- Carries a drum between two rails and fixes its tilt at 19°.
- Datum: a level line across the machine, 11 mm above the table.
- Rails: 1.5 mm steel walls, inner faces 83 mm apart. Each has an upright slot, 5.1 mm wide, from 3.6 mm below the datum to 9.6 mm above. The drum must be able to slide about 1 mm up or down there and be locked.
- The drum's steel stay, 26 mm wide and 2.5 mm thick, is joined to the bar. Its underside is 4.5 mm from the datum, tilted 19° down to the rear.
- At the rails, the drum's shell is 16 mm above the datum, measured square to the stay, and 13 mm above it 7 mm farther forward.
- Two arms of the stay, 10 mm wide, rise under the shell toward the rear, at 45° to the rails, and pass over the bar's ends. 3 mm inside the rails, their undersides come down to 10.4 mm above the datum, measured the same way.
- Load: 30 N down, 77 mm in front of the datum.
- One per machine, 2,000 a year.

A single screw at each end would hold the tilt by friction alone, so each slot also guides a dowel, 6 mm above the screw. The hand load gives 30 × 77 = 2.3 N m, half at each end: 1,160 / 6 = 193 N on a dowel. Behind its chamfer about 0.8 mm of the dowel bears on the slot's edge. The round dowel meets this flat edge only along a line, so the mild steel yields there until it carries the force at about three times its yield point, 3 × 235 = 705 MPa. The dent is then 193 / (0.8 × 705) = 0.34 mm wide and 0.34² / (8 × 2.5) = 0.006 mm deep, which tilts the drum by less than 0.1°. The slot's play counts for more: it is 0.1 mm wider than the screw and the dowel, so if the screws slip, the drum can tilt 0.1 / 6 = 0.017 rad, or about 1°, either way from 19° before the dowels stop it.

The bar is laser-cut from 12 mm mild steel plate, which leaves steel around the end holes and welds to the stay. It is 83 mm long and 9 mm high at the ends, with small horns that rise round the dowels and stay clear of the shell, and of the stay's arms by 0.7 mm. The middle is cut down to 5.5 mm, and its torsion there is only about 13 MPa.

Each end has an M5 thread 11 mm deep and a reamed 5 mm hole. The dowel hole is set 19° off the bar's own upright, so that it stands plumb over the screw. Only 1 mm of steel separates the two holes, so a jig drills them.

The model, in CadQuery:

```python
"""Cradle bar. The screws' axis is x, which is the brief's datum. y points up, square to the stay, and z to the rear, 19° below level."""

import math
import cadquery as cq

SIDES = (-1, 1)
PITCH = {3: 0.5, 4: 0.7, 5: 0.8, 6: 1.0, 7: 0.75, 8: 1.0}
PLATE_T = 1.5
PLATE_OUT = 43
PLATE_IN = PLATE_OUT - PLATE_T
DRUM_TILT = 19
CRADLE_T, CRADLE_REAR, CRADLE_H, CRADLE_WEB, CRADLE_TAP, CRADLE_DRILLED = 12, 5, 9, 5.5, 11, 14
DOWEL_D = 5
DOWEL_DRILLED = 12
DOWEL_UP = 6
HORN_H = 5.2
HORN_W = 3


def polar(centre, radius, angle):
    return (centre[0] + radius * math.cos(math.radians(angle)), centre[1] + radius * math.sin(math.radians(angle)))


def turned(points):
    """A round piece about z, from half of its outline in x and z."""
    return cq.Workplane("XZ").polyline(points).close().revolve(360, (0, 0), (0, 1))


DOWEL_AT = polar((0, 0), DOWEL_UP, -DRUM_TILT)  # up the bar's end and through its thickness, from the screw


def cradle_outline():
    """The stay lies on its top; a horn at each end takes the dowel."""
    top, heel = CRADLE_H / 2, PLATE_IN - CRADLE_DRILLED - 2
    half = [(heel - CRADLE_H + CRADLE_WEB, top - CRADLE_WEB), (heel, -top), (PLATE_IN, -top), (PLATE_IN, top + HORN_H), (PLATE_IN - HORN_W, top + HORN_H), (PLATE_IN - HORN_W - HORN_H, top)]
    return half + [(-x, y) for x, y in half[::-1]]


core, r = (5 - PITCH[5]) / 2, DOWEL_D / 2
tapped = turned([(0, 0), (2.5, 0), (2.5, CRADLE_TAP), (core, CRADLE_TAP), (core, CRADLE_DRILLED), (0, CRADLE_DRILLED + 0.6 * core)])
reamed = turned([(0, 0), (r, 0), (r, DOWEL_DRILLED), (0, DOWEL_DRILLED + 0.6 * r)])

bar = cq.Workplane("XY", origin=(0, 0, CRADLE_REAR)).polyline(cradle_outline()).close().extrude(-CRADLE_T)
for hole, place in ((tapped, (0, 0)), (reamed, DOWEL_AT)):
    for side in SIDES:
        bar = bar.cut(hole.rotate((0, 0, 0), (0, 1, 0), -side * 90).translate((side * PLATE_IN, *place)))

result = bar
```
